In a small aircraft's battery, a 5.4 g pouch cell must stay put on a flat plastic cover through 1 m drops; take 500 g of deceleration, or about 26 N. The cell's wound body is 17 mm wide, 18 mm long and 7.5 mm thick, but its rounded edges leave a flat of only about 14 x 17 mm. Behind it lies a thin sealed end that must not be stuck down. Between cover and cell, 0.2 mm of height is free. The foil must not be pierced or heated. Quantity: 200,000 a year.

With 0.2 mm of height and a foil that must not be pierced or heated, an adhesive film is the simplest hold. This is double-sided polyester tape, 0.15 mm thick, die-cut so that each piece comes off its liner at the right size.

It measures 12 x 14 mm. That stays at least 1 mm inside the cell's flat on every side, so no adhesive lies under the rounded edges or the sealed end. The area is about 168 mm², so 26 N in a drop is 26 / 168 = 0.15 MPa in shear. Upside down, the same force pulls the cell straight off the cover, also at 0.15 MPa. In a drop on the side it acts about 3.9 mm above the cover and tips the cell, which pulls at the tape's long edge with 26 x 3.9 / (14 x 12² / 6) = 0.3 MPa. The grade of adhesive has to be tested on the foil for that pull as well as for the shear. Corners of 0.6 mm radius make it less likely to lift while it is placed.

The part in CadQuery (millimetres):

```python
"""Cell tape."""

import cadquery as cq

CELL_TAPE = (12, 14, 0.15)


def pad(width, length, thickness):
    return (
        cq.Workplane("XY")
        .rect(width, length)
        .extrude(thickness)
        .edges("|Z")
        .fillet(0.6)
    )


result = pad(*CELL_TAPE)
```
